Once its link melts, a fuse tube must fold on the toggle that carries it. A spring on the far side starts that fold by lifting a peg on the tube; at least 30 N is needed there.

Datum is the toggle's pivot axis and mid-plane, with the tube upright. Round the pivot is a shoulder of 15.4 mm diameter. Your space along it runs from the toggle's flank at 11 mm to the hinge's cheek at 20.9 mm. The peg is 4 mm in diameter, 60 mm in front of the axis and 41 mm above it. It is free from 17 to 21.5 mm off the mid-plane, between a boss and its own head. The toggle's back edge, which can take the reaction, starts 8.5 mm above the axis and rises forward at 56°; its corners are chamfered 1.5 mm. Rain and frost are normal. One per cutout, 20,000 a year.

The shoulder is the natural seat for a torsion coil, but the space beside it is only 9.9 mm. Two turns of 3 mm wire at a pitch of 3.1 mm take 9.2 mm. The bore is 17 mm, which leaves 0.8 mm all round the shoulder.

Wound 30°, the coil gives about 2.6 N·m with the leg's own flexing counted. The force on the peg acts 70 mm from the axis, so the push is about 37 N, still to be tested. The model shows the spring fitted and so wound. It must be coiled with its long leg turned 30° further up round the axis, or it won't push at all.

The short end rises along the toggle, then hooks 11 mm inward over its back edge, where the reaction goes. The long leg leaves the outer turn, 19 mm from the mid-plane, so it runs between the peg's boss and head. It climbs, levels to 18° where it passes under the peg, and turns up at the tip.

All bends have a 5 mm centreline radius. Stainless spring wire needs no coating outdoors. This spring is coiled right-handed.

The model, in CadQuery:

```python
"""Far kick spring, drawn as fitted, wound 30 degrees.

The origin is on the pivot axis, 12.8 mm from the mid-plane. +Z points to the mid-plane, +X forward and 20 degrees up.
"""

import cadquery as cq
from math import cos, degrees, radians, sin

MOUTH, KNUCKLE, AXLE = cq.Vector(60, 19), cq.Vector(29, 30), cq.Vector(19, 16)
HUB_R = 8.5
WEB_ANGLE, WEB_GAP, WEB_T = 65, 6, 3
PEG_Z = 22
PEG_D = 4
KICK_WIRE = 3
KICK_COIL_R = 10
KICK_COILS = 2
KICK_PITCH = 3.1
KICK_BEND_R, KICK_HOOK, KICK_TURN, KICK_ANGLES, KICK_REST, KICK_TIP = 5, 6, 20, (42, 18, 78), 19, 5
FAR_KICK_REST = 10


def polar(length, angle):
    return cq.Vector(length * cos(radians(angle)), length * sin(radians(angle)))


DOG_ANGLE = WEB_ANGLE + 90
TOGGLE_CROWN = KNUCKLE + polar(WEB_GAP + WEB_T + (AXLE - KNUCKLE).dot(polar(1, DOG_ANGLE)), DOG_ANGLE)
BACK_ANGLE = degrees((TOGGLE_CROWN - cq.Vector(0, HUB_R)).getAngle(cq.Vector(1, 0)))
KICK_SHANK = (KICK_WIRE / 2 + (cq.Vector(0, HUB_R) - polar(KICK_COIL_R, KICK_TURN)).dot(polar(1, BACK_ANGLE + 90))) / cos(radians(BACK_ANGLE - KICK_TURN))
KICK_SEAT = MOUTH + cq.Vector(0, PEG_Z) + polar((PEG_D + KICK_WIRE) / 2, KICK_ANGLES[1] - 90)
KICK_KNEE = polar(KICK_COIL_R + KICK_BEND_R, KICK_TURN) + polar(2 * KICK_BEND_R, KICK_ANGLES[0] - 90)
KICK_LEG = ((KICK_SEAT - KICK_KNEE).dot(polar(1, KICK_ANGLES[1] + 90)) - KICK_BEND_R) / sin(radians(KICK_ANGLES[0] - KICK_ANGLES[1]))


def bend(start, end):
    """Chord of a bend that turns the wire from one heading to another"""
    return polar(2 * KICK_BEND_R * sin(radians(abs(end - start) / 2)), (start + end) / 2)


def make_kick_spring(rest_l=KICK_REST):
    # Hooked over the toggle's back edge and under the tube's peg, it starts the tube's fold once the link melts
    rise, rest, tip = (angle - KICK_TURN for angle in KICK_ANGLES)
    coil_end = cq.Vector(KICK_COIL_R, 0)
    leg = (
        cq.Workplane("XY", origin=(0, 0, KICK_COILS * KICK_PITCH))
        .moveTo(KICK_COIL_R, 0)
        .threePointArc(
            (coil_end + bend(-90, (rise - 90) / 2)).toTuple()[:2],
            (coil_end + bend(-90, rise)).toTuple()[:2],
        )
        .polarLine(KICK_LEG, rise)
        .tangentArcPoint(bend(rise, rest).toTuple()[:2])
        .polarLine(rest_l, rest)
        .tangentArcPoint(bend(rest, tip).toTuple()[:2])
        .polarLine(KICK_TIP, tip)
        .wire()
    )
    hook = (
        cq.Workplane("YZ", origin=(KICK_COIL_R, 0, 0))
        .moveTo(KICK_SHANK, -KICK_BEND_R - KICK_HOOK)
        .lineTo(KICK_SHANK, -KICK_BEND_R)
        .tangentArcPoint((-KICK_BEND_R, KICK_BEND_R))
        .lineTo(0, 0)
        .wire()
    )
    coil = cq.Wire.makeHelix(KICK_PITCH, KICK_COILS * KICK_PITCH, KICK_COIL_R, lefthand=True)
    path = cq.Wire.assembleEdges(hook.val().Edges() + coil.Edges() + leg.val().Edges())
    return (
        cq.Workplane("XY", origin=(KICK_COIL_R, KICK_SHANK, -KICK_BEND_R - KICK_HOOK))
        .circle(KICK_WIRE / 2)
        .sweep(cq.Workplane(obj=path), isFrenet=True, transition="transformed")
    )


result = make_kick_spring(FAR_KICK_REST).mirror("XY")
```
